A small drone is switched on by pressing a button in its roof, which works a switch on the board below. Sizes in mm; z is up from the ground, y forward from the drone's origin, x from its centreline.

- Roof opening: a disc 10.4 across at y 11.3, with a neck 5.4 wide running back to y 4.8.
- The button lies flush with the roof, whose centreline passes z 47.1 at y -5, 47.6 at y 11 and 47.9 at y 27.
- Seat under the roof: a face at z 46.0, 8.4 wide, from y -3.9 to 0.5, with two pegs of 1.6 at x ±2.2, y -1.7.
- Switch: top at z 40.8, y 12.5; travel 0.25, force 1.6 N.
- It returns by itself and does not rattle loose.
- 200,000 a year.

The button must move 0.25 mm and come back, so I make cap, spring and plunger one ABS moulding. A loose cap would need a separate spring and a retainer.

The foot, 8.4 x 4.4 mm, has two 1.7 mm holes for the pegs, whose ends can be melted over. From it runs a tongue 4 mm wide and 1.2 thick, which carries a 9 mm disc on a 4 mm neck. That leaves 0.7 mm round the disc and beside the neck. The neck's rear end stands only 0.05 mm from the opening's edge, but moves away from it when pressed. The disc's top follows the roof.

A 2 mm plunger ends 0.1 mm above the switch, so the switch isn't held down at rest. Full travel at the plunger is then 0.35 mm. The tongue bends over about 4.35 mm, with the plunger some 9.8 mm from the middle of that length: 0.35 / (4.35 x 9.8) x 0.6 = 0.5% strain on average, and about 0.6% at the foot, which ABS takes repeatedly. The part has no undercut and comes from a plain two-plate mould.

The part in FreeCAD (millimetres):

```python
"""Button cap."""

import math
import FreeCAD as App
import Part
from FreeCAD import Vector

RIB_DRAFT = 0.6  # ribs, bosses and bores
CROWN_Z = 49.5
ROOF = [(-51, 38.6, 0.5, 1.6, 5), (-49, 41.3, 0.8, 2.0, 6), (-46, 43.2, 1.1, 2.4, 7), (-41, 44.5, 1.3, 2.6, 8), (-33, 45.4, 1.3, 2.5, 8),
        (-20, 46.3, 1.2, 2.0, 7), (-5, 47.1, 1.0, 1.4, 6), (11, 47.6, 0.9, 1.0, 5.2), (27, 47.9, 0.8, 0.9, 5), (43, 47.7, 0.8, 0.8, 5),
        (56, 47.1, 0.8, 0.7, 5), (66, 46.1, 0.8, 0.6, 5), (72, 45.1, 0.7, 0.6, 5), (76, 44.0, 0.6, 0.6, 5)]
BAND, RIDGE = 10.7, (12.3, 13.3)  # half width of the centre band; flat top of the ridge
BUTTON_Y = 11.3
BUTTON_D = 9.0
BUTTON_NECK = 4.0
BUTTON_ROOT = 4.8
BUTTON_SEAT, BUTTON_HINGE, BUTTON_PEGS = 46.0, 0.5, [(-2.2, -1.7), (2.2, -1.7)]  # its tab is staked under the cover
TAB = 1.2
PEG_D = 1.6
FLIGHT = (28.0, 52.0, 0.8)
FLIGHT_Z = 33.0
FLIGHT_TOP = FLIGHT_Z + FLIGHT[2]
SWITCH_Y = 12.5
SWITCH_H = 7.0


def lean(height, draft=RIB_DRAFT):
    return abs(height) * math.tan(math.radians(draft))


def pin(at, d, tip, root):
    """A boss of diameter d at its tip; it thickens toward its root."""
    return Part.makeCone(d / 2, d / 2 + lean(root - tip), root - tip, Vector(at[0], at[1], tip))


def bore(at, d, z0, z1):
    return Part.makeCylinder(d / 2, z1 - z0, Vector(at[0], at[1], z0))


def roof_section(y, z, ridge, near, far):
    top, edge = z + ridge - 0.45, RIDGE[1] + 0.5

    def fall(x):
        return (x - edge) * (near * (32 - x) / (20 - edge) + far * (x - 20) / (32 - edge)) / 12

    def at(x, high):
        return Vector(x, y, high)

    def side(s):
        edges = [Part.LineSegment(at(s * p[0], p[1]), at(s * q[0], q[1])).toShape() for p, q in zip(half, half[1:])]
        curve = Part.BSplineCurve()
        curve.interpolate([at(s * x, high) for x, high in shoulder])
        edges.append(curve.toShape())
        edges.append(Part.LineSegment(at(s * 32, shoulder[-1][1]), at(s * 32, 20)).toShape())
        return edges

    shoulder = [(x, top - fall(x)) for x in (edge, 20, 32)]
    half = [(BAND, z - 0.3), (RIDGE[0], z + ridge), (RIDGE[1], z + ridge), shoulder[0]]
    band = Part.Arc(at(-BAND, z - 0.3), at(0, z), at(BAND, z - 0.3)).toShape()
    base = Part.LineSegment(at(-32, 20), at(32, 20)).toShape()
    return Part.Wire([band] + side(1) + [base] + side(-1)[::-1])


def roof():
    """All that lies under the cover's ridged top."""
    return Part.makeLoft([roof_section(*row) for row in ROOF], True, False, False, 8)


def keyhole(root, z):
    """The power button's outline, a disc on a neck."""
    r, neck = BUTTON_D / 2, BUTTON_NECK / 2
    drop = math.sqrt(r * r - neck * neck)
    a, b = Vector(neck, root, z), Vector(neck, BUTTON_Y - drop, z)
    c, d = Vector(-neck, BUTTON_Y - drop, z), Vector(-neck, root, z)
    return Part.Wire([
        Part.LineSegment(a, b).toShape(),
        Part.Arc(b, Vector(0, BUTTON_Y + r, z), c).toShape(),
        Part.LineSegment(c, d).toShape(),
        Part.LineSegment(d, a).toShape(),
    ])


def make_button_cap():
    """The power button, flush with the roof, on a tab that flexes."""
    under, half = BUTTON_SEAT - TAB, BUTTON_NECK / 2
    button = Part.Face(keyhole(BUTTON_ROOT + 0.05, BUTTON_SEAT)).extrude(Vector(0, 0, CROWN_Z - BUTTON_SEAT))
    button = button.common(roof())

    right = [(4.2, BUTTON_HINGE - 4.4), (4.2, BUTTON_HINGE), (half, BUTTON_HINGE), (half, BUTTON_ROOT + 1.4)]
    outline = right + [(-x, y) for x, y in reversed(right)]
    points = [Vector(x, y, under) for x, y in outline]
    tab = Part.Face(Part.makePolygon(points + points[:1])).extrude(Vector(0, 0, TAB))

    plunger = pin((0, SWITCH_Y), 2.0, FLIGHT_TOP + SWITCH_H + 0.1, BUTTON_SEAT)
    cap = button.multiFuse([tab, plunger])
    for at in BUTTON_PEGS:
        cap = cap.cut(bore(at, PEG_D + 0.1, under, BUTTON_SEAT))
    return cap.removeSplitter()


result = make_button_cap()
Part.show(result)
```
